The left half of a saw blade's guard, 1,500 a year. The datum is the guard's pivot, in the blade's plane.

1. The blade is 200 mm across, its centre 134 mm ahead of the pivot and 118 mm below. The guard swings from level to 24 degrees nose-down and 33 degrees up. Lowered, it covers the blade above the table.
2. The right half meets this one in the blade's plane. Two 3.5 mm tapping screws come through it, 226 mm ahead and 44 up, and 70 mm ahead and 21 up.
3. An M6 bolt at the pivot clamps both halves on a 2 mm knife; friction holds the guard at any angle.
4. The right half carries a 30 mm hose spigot, its axis 39 mm up, that starts 44.5 mm ahead of the pivot and runs to the rear. This half must close round it.
5. From 10 mm ahead of the pivot rearwards it may stand out at most 10 mm, so that bevelled boards pass.
6. It must be easy to see and survive knocks.

This is a thin shell with bosses inside, and 1,500 a year can carry a mould, so it is injection moulded in yellow ABS. Walls are 2.5 mm and the sides have 1.5 degrees of draft. Everything opens towards the parting plane, so the tool needs no slides.

The shell is 255 mm long and open below for the blade. It stands 18 mm out along the blade, then narrows to 9 mm at the heel, 1 mm inside the limit for bevelled boards.

The shell alone does not cover the blade as need 1 asks. With the blade at full height the pivot is 78 mm above the table, and the lowered guard's edge climbs towards the heel, so the shell leaves the rear teeth bare from the side up to about 42 mm above the table. A fixed skirt that closed this gap would hang to about 23 mm above the table with the guard level, and stop thicker boards. So each half carries a hinged side plate that drops onto the table or the board and closes the gap back to 40 mm ahead of the pivot, where it is 56 mm high. This half has a 4.3 mm hole for the plate's hinge, 215 mm ahead of the pivot and 32 up. A stud 30 mm behind the hole stands 2.5 mm out, works in a slot of the plate and limits its drop.

The plate is asked of its own designer: clear polycarbonate, 2.5 mm thick and 190 mm long, 45 mm high at the front and 61 mm at the rear. Its hinge hole lies 20 mm from the front edge and 18 mm above the straight lower edge, whose front corner is rounded to 18 mm so that a board lifts the plate. Only a sliver under 5 mm high stays bare at that corner. The slot is 6 mm wide and curves round the hinge at 30 mm, from 6 to 34 degrees above the line of the lower edge. An M4 x 12 countersunk screw lies flush in the plate, and its lock nut inside the shell is left just slack enough for the plate to fall. The plate brings the guard to 20.5 mm out, but even lifted it stays 39 mm ahead of the pivot, so bevelled boards still pass.

The right half's designer is asked for the same hole and stud, with the plate mirrored. The tapping screws there need countersunk heads, so that the plate passes over them and the rip fence can still come within 21 mm of the blade's plane.

The pivot's boss ends 1 mm from the parting plane, half the knife's thickness. The bolt therefore presses boss against knife, and that friction holds the guard. A slit at the rear lets the knife out.

Two tapered bosses have blind 2.6 mm cores for the tapping screws, so neither of these shows on this side. A half-round opening of 30.2 mm in the tall part's rear wall closes round the spigot.

The part in CadQuery (millimetres):

```python
"""Left guard. The pivot is the origin, x runs to the rear and z out from the blade; the last mirror turns the part over, so up is -y."""

import cadquery as cq

KNIFE_T = 2
GUARD_W, HEEL_W, HEEL_RAMP, GUARD_WALL, GUARD_SPIGOT, GUARD_SCREWS = 36, 18, (-38, -10), 2.5, (-10, 39), [(-226, 44), (-70, 21)]
PLATE_HINGE, PLATE_STOP, PLATE_T = (-215, 32), (-185, 32), 2.5  # the side plate that drops onto the table or the board


def outline(*corners):
    """A polygon; a third number rounds that corner."""
    points = [c[:2] for c in corners]
    sketch = cq.Sketch().polygon(points + points[:1])
    for x, y, *radius in corners:
        if radius:
            sketch = sketch.reset().vertices(cq.selectors.NearestToPointSelector((x, y, 0))).fillet(radius[0])
    return sketch.reset()


def cones(r_bottom, r_top, height, points, z=0):
    """Upright cones that stand at height z."""
    cone = cq.Solid.makeCone(r_bottom, r_top, height)
    return cq.Workplane(origin=(0, 0, z)).pushPoints(points).eachpoint(lambda loc: cone.moved(loc), True)


def cored(d, depth, points):
    """Holes in a moulding; d is their size at the top."""
    return cones(d / 2 + depth / 90, d / 2, depth, points)


def guard_block(side, half, heel):
    """A side view, half as wide as the guard, that narrows at the heel so that a bevelled board passes under it."""
    ramp = (
        cq.Workplane("XZ")
        .polyline([(HEEL_RAMP[0], half), (HEEL_RAMP[1], heel), (20, heel), (20, half)])
        .close()
        .extrude(30, both=True)
    )
    return cq.Workplane().placeSketch(side).extrude(half, taper=1.5).cut(ramp)


def guard_body():
    """The outside of a guard half: the pivot at the origin, the parting on z = 0."""
    side = outline((15, -8, 11), (15, 16, 11), (-42, 20, 3), (-42, 58, 4), (-140, 66, 400), (-240, 55, 5), (-240, 30, 5), (-198, 9, 20))
    return guard_block(side, GUARD_W / 2, HEEL_W / 2).faces(">Z").edges("not >X").fillet(2)


def guard_hollow():
    """The inside of a guard half, open at the bottom."""
    side = outline((12.5, -25), (12.5, 13.7, 8.5), (-44.5, 17.7, 5), (-44.5, 55.7, 2), (-140, 63.5, 397), (-237.5, 52.8, 3), (-237.5, -25))
    # lets the knife out at the rear
    slot = cq.Workplane(origin=(10, -14, 0)).box(6, 14, KNIFE_T / 2 + 0.3, centered=False)
    return guard_block(side, GUARD_W / 2 - GUARD_WALL, HEEL_W / 2 - GUARD_WALL).union(slot)


def guard_half():
    return (
        guard_body()
        .cut(guard_hollow())
        .union(cones(6.2, 6.4, HEEL_W / 2 - 2, [(0, 0)], z=KNIFE_T / 2))
        .union(cones(3.8, 4.2, GUARD_W / 2 - 1, GUARD_SCREWS))
        .cut(cored(6.2, HEEL_W / 2, [(0, 0)]))
        # the side plate's stop stud, rooted 1 mm deep in the wall, and its hinge hole
        .union(cones(2.6, 2.5, PLATE_T + 1, [PLATE_STOP], z=GUARD_W / 2 - 1))
        .cut(cored(4.3, GUARD_W / 2, [PLATE_HINGE]))
    )


spigot = cq.Workplane("YZ", origin=(*GUARD_SPIGOT, 0)).circle(30.2 / 2).extrude(-36)

half = (
    guard_half()
    .cut(spigot)
    .cut(cored(2.6, GUARD_W / 2 - 2.5, GUARD_SCREWS))
    .mirror("XZ")
)

result = half
```
